On its shipping stand a ladling machine hangs from an upright steel pipe of 114.3 mm outside diameter, and must be free to slide and turn on it until it is set. A 15 mm saddle plate on the machine bears against the pipe. It has two pairs of 13.5 mm holes, 126.3 mm apart across the pipe and 220 mm apart along it, one pair for each of these parts. Behind the saddle lies a second pipe of the same size. Each part holds up to 5 kN pulling the saddle off the pipe and 1.1 kN sliding along it. That makes 120 a year, used indoors.

Clamping by friction lets the machine be set at any height and angle without holes in the pipe. Nothing else holds it up, so a hoist must carry its 2.2 kN before the nuts are slackened. A bow of 12 mm mild steel rod, bent to an inner radius of 58.15 mm, goes round half of the pipe's circumference, and its legs come out 128.3 mm apart. That gives it 2 mm of play on the pipe, and still 0.9 mm on one that is 1% oversize, 115.4 mm, before paint. Bent to the pipe's own 57.15 mm, it would grip such a pipe even with the nuts slack. The saddle's designer is asked to move the holes from 126.3 to 128.3 mm apart to match: where they are, each leg would stand 1 mm off its hole's middle, and the hole gives only 0.75 mm.

Tightened to 5 kN in each leg, it presses the pipe with 10 kN. At a friction of 0.15 on both sides that holds 3 kN along the pipe, or 2.25 kN while the 5 kN pull takes half the pressure off the saddle, against 1.1 kN needed. The thread sees 59 MPa, and 89 MPa if the whole 5 kN pull comes on top, which S235 bears.

With the bow drawn up to the pipe, the legs stand 17 mm out of the saddle, or 15.9 mm on the largest pipe: enough for an M12 nut of 10.8 mm and a few threads. The rod is threaded while straight, then bent and zinc-plated.

CAD program (build123d, mm):

```python
"""Post U-bolt, drawn round a pipe on the Y axis; its threaded legs point along +Z."""

from build123d import *

STUB_D = 114.3
SADDLE_T = 15
PLAY = 1  # all round, so that an oversize pipe slides and turns while the nuts are slack


def u_leg(d):
    return d / 2 + SADDLE_T + 16


d = STUB_D

radius = d / 2 + PLAY + 6  # the saddle's holes must be moved as far out
with BuildPart() as bolt:
    with BuildLine(Plane.XZ) as path:
        Line((radius, u_leg(d)), (radius, 0))
        ThreePointArc((radius, 0), (0, -radius), (-radius, 0))
        Line((-radius, 0), (-radius, u_leg(d)))
    with BuildSketch(Plane.XY.offset(u_leg(d))):
        with Locations((radius, 0)):
            Circle(6)
    sweep(path=path.line)

result = bolt.part
```
